Driving wheel for the belt between a small servo motor and a robot's forearm reducer. All distances are from the motor's mounting face, along its shaft.

- Shaft: Ø14, 30 long, with a 5 mm key from 8 to 28 whose top is 9 mm from the axis.
- A mounting plate fills the first 5 mm.
- Belt: HTD 5M, 9 wide, 450 long, its middle at 13.5.
- Driven wheel: 60 teeth, 112.1 mm away, flanged only on the side away from the motor.
- The motor must turn 2.14 times as fast as the driven wheel.
- Peak torque 1.4 N m, up to 5,900 rpm, reversing all day.
- The wheel must come off again for a motor change.

Quantity: 200 a year, running dry under a cover.

60 / 2.14 sets 28 teeth. At this size 6061-T6 is strong enough and light to reverse: turned, the grooves milled, the keyway broached.

The key carries the torque. 1.4 N m at 7 mm radius is 200 N, on 11 mm of key standing 2 mm out of the shaft: 9 MPa. An M4 set screw on the key only keeps the wheel from creeping along the shaft, and lets it off again. Its hole lies in the floor of a groove, halfway along the teeth. From the key's top to that floor is 10.5 mm, so a 10 mm screw ends below the belt.

The toothed face is 11 wide. A Ø48 flange, 1.5 thick, stands on the motor's side, since the driven wheel has the other one. With the belt's middle at 13.5 the flange begins at 6.5, clear of the plate by 1.5 mm.

The model, in CadQuery:

```python
"""J4 motor pulley; J4 is the axis that rolls the forearm.

z = 0 is the flange's outer face, 6.5 from the motor's mounting face; +z runs toward the shaft's end.
"""

import math
import cadquery as cq

SHAFT, KEY = 14, 5  # J4
BELT_PITCH = 5
PITCH_LINE = 0.57
TEETH = 28
KEY_DEPTH = 2.3
PULLEY_FLANGE, PULLEY_FACE, GROOVE_D, GROOVE_DEEP = 1.5, 11, 3.2, 2.2  # HTD 5M grooves
PULLEY_LONG = PULLEY_FLANGE + PULLEY_FACE
SCREW = 4

pulley_r = round(TEETH * BELT_PITCH / 2 / math.pi - PITCH_LINE, 2)
flange_r = round(pulley_r + 2.5)

# A toothed pulley with a flange at z = 0.
pulley = (
    cq.Workplane("XY")
    .circle(flange_r)
    .extrude(PULLEY_FLANGE)
    .union(cq.Workplane("XY").circle(pulley_r).extrude(PULLEY_LONG))
    .cut(cq.Workplane("XY").circle(SHAFT / 2).extrude(PULLEY_LONG))
)

grooves = (
    cq.Workplane("XY", origin=(0, 0, PULLEY_FLANGE))
    .polarArray(pulley_r - GROOVE_DEEP + GROOVE_D / 2 + 1, 0, 360, TEETH)
    .slot2D(2 + GROOVE_D, GROOVE_D)
    .extrude(PULLEY_FACE)
)

# DIN 6885, on +x.
keyway = cq.Workplane("XY").box(SHAFT / 2 + KEY_DEPTH, KEY, PULLEY_LONG, centered=(False, True, False))

# A radial tapped hole on +x.
inside = SHAFT / 2 - 1
set_screw_hole = (
    cq.Workplane("YZ", origin=(inside, 0, PULLEY_FLANGE + PULLEY_FACE / 2))
    .circle(SCREW / 2)
    .extrude(pulley_r - inside)
)

result = pulley.cut(grooves).cut(keyway).cut(set_screw_hole)
```
